- Removable half of the clamp that holds a welding torch on a robot.
- Torch: plastic body, Ø26 where it is gripped, with 40 mm of length free between its shoulders.
- Fixed half: 42 wide, its flat face 0.5 below the torch axis. Four M3 threads, 10 deep, at ±16.5 across and 21 apart along the axis. A pin in it already sets the torch's length and roll.
- If the nozzle hits a fixture, the drive can twist the torch with 9 N m.
- Torches are changed on site with a hex key, in spatter.
- Quantity: 300 a year.

The cap has to grip a plastic body hard enough without crushing it. It is a short block with a half-round seat, milled from 6061 bar, 42 mm wide like the fixed half and 37 mm long to fit between the torch's shoulders.

Its flat face stays 0.5 mm above the axis, so 1 mm remains between the halves and the screws squeeze the torch, not each other. Four M3 at 1.5 kN press with 6 kN. Friction on both halves then holds 2 × 6,000 × 0.15 × 0.013 = 23 N m, against 9. Spread over 26 × 37 mm, the pressure is about 6 MPa, which the plastic bears.

The block rises 20 mm above the axis, 7 mm over the seat. Counterbores 7 mm deep sink the screw heads out of the spatter.

The model, in CadQuery:

```python
"""Torch cap. The torch's axis is z, and y points up; z counts from the robot's tool flange, so the block begins at 101."""

import cadquery as cq

CLEAR = {3: 3.4, 4: 4.5, 5: 5.5, 6: 6.6, 8: 9, 10: 11, 12: 13.5, 16: 17.5}

CLAMP_FROM, CLAMP_LONG, CLAMP_HALF, CLAMP_BORE, CLAMP_SLIT = 101, 37, 21, 26, 1
CLAMP_SPOTS = [(z, x) for x in (-16.5, 16.5) for z in (CLAMP_FROM + 8, CLAMP_FROM + CLAMP_LONG - 8)]

bore = cq.Workplane("XY", origin=(0, 0, CLAMP_FROM)).circle(CLAMP_BORE / 2).extrude(CLAMP_LONG)

half = (
    cq.Workplane("XY", origin=(-CLAMP_HALF, CLAMP_SLIT / 2, CLAMP_FROM))
    .box(2 * CLAMP_HALF, 20 - CLAMP_SLIT / 2, CLAMP_LONG, centered=False)
    .edges("|Z")
    .fillet(0.5)
    .cut(bore)
)

# screws, with their heads sunk from the top
half = (
    half.copyWorkplane(cq.Workplane("ZX", origin=(0, 20, 0)))
    .pushPoints(CLAMP_SPOTS)
    .cboreHole(CLEAR[3], 6, 7)
)

result = half
```
